At the end of a chain drive, an idler sprocket turns on a 16 mm pin between two of these plates. They are clamped one on each side of a fixed bar 30 thick, and they must let a fitter tension the chain.

Datum is the bar's end and its centre line. The pin lies on the centre line, nominally 58 beyond the end, and must be adjustable by 5 each way. It is a grooved pin, driven into the plates. Two M12 bolts go through both plates and the bar, 48 and 88 back from its end.

A moving catch passes along the plates 19 above the centre line. The chain pulls the pin towards the bar with up to 13 kN, 6.5 kN in each of its two strands.

Dry hall, some dust. There are four a machine, 160 a year.

Each plate takes half the pull, 6.5 kN, and has to shift by 5 each way. I make it a flat plate of 190 x 30 x 12 in S235.

The height comes from the catch. At 30 high the plate reaches 15 above the centre line and leaves 4 free.

Two slots 13.5 wide, each with 10 between its end centres, give the adjustment. They are 40 apart like the bolts, so 16.5 of steel stays between them. Two M12 bolts at about 40 kN each hold some 12 kN by friction on each plate, 1.8 times its share.

They wouldn't hold it with bare heads and nuts. Over a slot these bear on only about 20 mm2, some 2,000 MPa, and sink into the plate. So each head and each nut gets a hardened washer 13 x 35 x 5. Through its thickness the load spreads to a circle of about 26, which has some 200 mm2 beside the slot: 40,000 / 200 = 200 MPa, under the 235 at which the plate yields. Plates, bar, washers and nut take 2 x 12 + 30 + 2 x 5 + 10.8 = 74.8, so the bolts are 80 long. The washers reach 17.5 above the centre line, still under the catch.

The pin's hole is reamed to 16, 22 from the end. The pin presses on its wall with 6,500 / (16 x 12) = 34 MPa.

Outline and slots are laser-cut in one go. The plate is then tumbled, which breaks its edges, drilled, reamed and painted.

The part in build123d (millimetres):

```python
"""Tail plate."""

from collections import namedtuple
from build123d import *

OUT = Vector(1, 0, 0)
IN = -OUT
SAME = Rot(0, 0, 0)


def mid(middle, size):
    return middle - size / 2, middle + size / 2


def past(start, size):
    return start, start + size


def spots(*coordinates):
    """Every point that the given X, Y and Z values make."""
    xs, ys, zs = (c if isinstance(c, (list, tuple)) else [c] for c in coordinates)
    return [Vector(x, y, z) for x in xs for y in ys for z in zs]


class Block:
    """The limits of a piece along X, Y and Z. The piece is built about their middle."""

    twin = SAME  # the turn that makes it fit the left side

    def __init__(self, *limits, wall=0):
        self.xs, self.ys, self.zs = limits = [tuple(sorted(pair)) for pair in limits]
        (self.inner, self.outer), (self.front, self.rear), (self.bottom, self.top) = limits
        self.x, self.y, self.z = middle = [sum(pair) / 2 for pair in limits]
        self.at, self.size, self.wall = Vector(middle), Vector([high - low for low, high in limits]), wall


Screws = namedtuple("Screws", "kind d length way spots")  # way: the side that the heads are on
Holes = namedtuple("Holes", "way spots d depth sunk", defaults=(None, 0))
Chain = namedtuple("Chain", "pitch roller inside width height strands pin link")  # link: the width over an inner link
BOLT = "Bolt"
PITCH = {4: 0.7, 6: 1, 8: 1.25, 10: 1.5, 12: 1.75, 14: 2, 16: 2, 18: 1, 20: 2.5}
CLEAR = {4: 4.5, 6: 6.6, 8: 9, 10: 11, 12: 13.5, 14: 15.5, 16: 17.5, 20: 22}
PULLER_CHAIN = Chain(19.05, 12.07, 11.7, 22, 16, (0,), 5.72, 15.6)  # ISO 606 12B-1


def centres(chain, links, teeth):
    """How far apart two equal sprockets stand in an endless chain."""
    return (links - teeth) * chain.pitch / 2


PULLER_X, PULLER_Z, PULLER_TEETH = 1550, 2450, 15
PULLER_YS = past(-1690, centres(PULLER_CHAIN, 272, PULLER_TEETH))
PULLER_BAR = Block(mid(PULLER_X, 30), (-1630, 700), mid(PULLER_Z, 50))
BEARING_SPACER = Block(past(PULLER_BAR.inner, -12), past(PULLER_BAR.front, 100), mid(PULLER_Z, 30))  # lets the catch pass
TAIL_PLATE = Block(BEARING_SPACER.xs, past(PULLER_YS[1] + 22, -190), BEARING_SPACER.zs)
TAIL_WASHER = (13, 35, 5)  # hardened, under each head and each nut, which would sink in over a slot
TAIL_BOLTS = Screws(BOLT, 12, 80, IN, spots(TAIL_PLATE.inner - TAIL_WASHER[2], past(TAIL_PLATE.front + 22, 40), PULLER_Z))
TAKE_UP = 5  # in their slots the tail plates shift so far each way, to tension the chain
TAIL_PIN = Holes(OUT, spots(PULLER_X, PULLER_YS[1], PULLER_Z), 16)


def drill(block, *patterns):
    """Within a piece: those holes of each pattern that meet it. Under a blind thread the core hole goes two pitches deeper."""
    for way, points, d, depth, sunk in patterns:
        mouths = []
        for point in (p - block.at for p in points):
            across = point - way * point.dot(way)
            if all(abs(offset) < size / 2 for offset, size in zip(across, block.size)):
                mouths.append(Plane(point if sunk else across + way * abs(block.size.dot(way)) / 2, z_dir=way))
        with Locations(*mouths):
            if sunk:
                CounterSinkHole(d / 2, sunk / 2, counter_sink_angle=90)
            else:
                Hole(d / 2, depth)
            if depth and d in PITCH:
                Hole((d - PITCH[d]) / 2, depth + 2 * PITCH[d])


with BuildPart() as piece:
    Box(*TAIL_PLATE.size)
    with BuildSketch(Plane.YZ):
        with Locations(*[(bolt.Y - TAIL_PLATE.y, 0) for bolt in TAIL_BOLTS.spots]):
            SlotCenterToCenter(2 * TAKE_UP, CLEAR[TAIL_BOLTS.d])
    extrude(amount=TAIL_PLATE.size.X, both=True, mode=Mode.SUBTRACT)
    drill(TAIL_PLATE, TAIL_PIN)

result = piece.part
```
